A linear actuator steers a boat's rudder, and its rear eye needs a fixed point on a 4.76 mm aluminium shelf that can be reached from below. The eye is 19 mm thick with a 12 mm bore, and its underside must lie 36 mm above the shelf, level with the tiller. It turns a few degrees on a shoulder screw, 12 mm in diameter and 30 mm long, with an M10 end. The actuator pushes and pulls with 2 kN along one line. Its gearbox begins 25 mm from the eye's axis on the rudder side, and hangs 18.5 mm lower than the eye. The space is damp and salty; two a year.

The eye's mid-plane is 45.5 mm above the shelf, so 2 kN tries to tip the anchor with 91 N m. A single post would hang on one screw. I use a bar lying along the line of force, 101.6 mm long, 25.4 mm wide and 36 mm high, with two M10 threads 25 and 75 mm behind the eye. In the worse direction the nearer screw takes about 1.4 kN. On the rudder side the block stops after 13 mm, clear of the gearbox.

The shoulder screw is the delicate point. The load acts 9.5 mm above the block, which is 19 N m. In the M10 thread's core that would be over 350 MPa. So the shoulder sinks 10 mm into a close-fitting 12 mm seat, and the 12 mm section takes the bending at about 110 MPa. That leaves 20 mm of shoulder for a 19 mm eye.

The piece is sawn from 6061-T6 flat bar. Seat and threads are made in one set-up, then it is anodised.

CAD program (build123d, mm):

```python
"""Actuator anchor."""

from typing import NamedTuple
from build123d import *

AERIAL_THREAD = 25.4
PIN_D = 12
PILLAR_D = 25.4
PILLAR_H = 36
EYE_SINK = 10  # the shoulder of the eye's screw stands this deep in an H7 seat
ANCHOR_L, ANCHOR_END, ANCHOR_SCREWS = 101.6, 13, (25, 75)
PITCH = {3: 0.5, 4: 0.7, 5: 0.8, 6: 1, 8: 1.25, 10: 1.5, 12: 1.75, 14: 1.5, 16: 2, 20: 1.5, 25: 1.5, 32: 1.5, AERIAL_THREAD: AERIAL_THREAD / 14}
TAP_DRILL = {3: 2.5, 4: 3.3, 5: 4.2, 6: 5, 8: 6.8, 10: 8.5, 12: 10.2, 16: 14, 20: 18.5, 32: 30.5}
UP = (Align.CENTER, Align.CENTER, Align.MIN)


class Bore(NamedTuple):
    """A drilled hole. A tapped one has depth of full thread and is drilled three pitches deeper."""
    start: VectorLike
    way: VectorLike
    d: float
    depth: float
    kind: str = "plain"  # or tapped
    countersink: float = 0

    def room(self):
        mouth = Plane(self.start, z_dir=self.way)
        room = Solid.make_cylinder(self.d / 2, self.depth, mouth)
        if self.kind == "tapped":
            room += Solid.make_cylinder(TAP_DRILL[self.d] / 2, self.depth + 3 * PITCH[self.d], mouth)
        if self.countersink:
            room += Solid.make_cone(self.countersink / 2, 0, self.countersink / 2, mouth)
        return room


def with_bores(blank, bores):
    with BuildPart() as piece:
        add(blank)
        add([bore.room() for bore in bores], mode=Mode.SUBTRACT)
    return piece.part


ANCHOR_BORES = [Bore((x, 0, PILLAR_H), (0, 0, -1), 10, PILLAR_H + 3, "tapped") for x in ANCHOR_SCREWS]

with BuildPart() as anchor:
    with Locations((ANCHOR_L / 2 - ANCHOR_END, 0)):
        Box(ANCHOR_L, PILLAR_D, PILLAR_H, align=UP)
    with Locations((0, 0, PILLAR_H)):
        CounterBoreHole(10 / 2, PIN_D / 2, EYE_SINK)

result = with_bores(anchor.part, ANCHOR_BORES)
```
